- Hangs a centring cone under a floating deck. Datum: the underside of the deck's beam, which is 15 mm thick with a 16.5 mm hole.
- Cone: bore 28 mm, from 107 to 155 mm below the datum, clamped between two 8 mm washers of 21 mm bore. At assembly it is set about 4 mm sideways and a few millimetres in height.
- Below the beam the stem passes a 70 mm hole. With the deck down it may stand 21 mm off centre there.
- Pull: 6.25 kN, when the lift stalls.
- Side force in a laden emergency stop: 3.2 kN at 136 mm below the datum, if one stem takes it all.
- Needed: 160 a year.

Side force rules here. At the beam it bends the stem with 3.2 kN x 136 mm = 435 N m. The hole allows at most 70 - 2 x 21 = 28 mm of diameter, so I take 26 mm, which gives 252 MPa. Where the M20 thread begins, 84 mm down, the lever is 52 mm, and the thread's root sees 349 MPa. Mild steel would yield at 225. 42CrMo4, quenched and tempered, holds about 750 at this diameter.

The upper end is an M16 stud, and the 26 mm shoulder bears against the beam. The stud holds the moment with 435 / 0.013 = 33 kN, or 213 MPa. From 80 mm down the stem is M20, to 186 mm. The cone sits there between two nuts: its 28 mm bore gives 4 mm of play all round, and the spare thread at both ends gives about 5 mm of height.

It is turned, with chamfered ends.

CAD program (CadQuery, mm):

```python
"""Cone stem."""

import cadquery as cq

THICK = 15
STEM_D = 26


def half_section(*points):
    """Half the section of a round piece, as (diameter, z)."""
    return cq.Workplane("XZ").polyline([(d / 2, z) for d, z in points]).close()


STEM_L = 80
STEM_END = 186
STUD_L = THICK + 17


def make_cone_stem():
    """The cone is set between two nuts and washers, in height and 4 mm to any side, while it sits in its socket in the chassis: so the deck's four cones seat together."""
    low, high = -STEM_END, STUD_L
    return half_section((0, low), (17, low), (20, low + 1.5), (20, -STEM_L), (STEM_D, -STEM_L), (STEM_D, 0), (16, 0), (16, high - 1.5), (13, high), (0, high)).revolve(360, (0, 0, 0), (0, 1, 0))  # M20 and M16 ends


result = make_cone_stem()
```
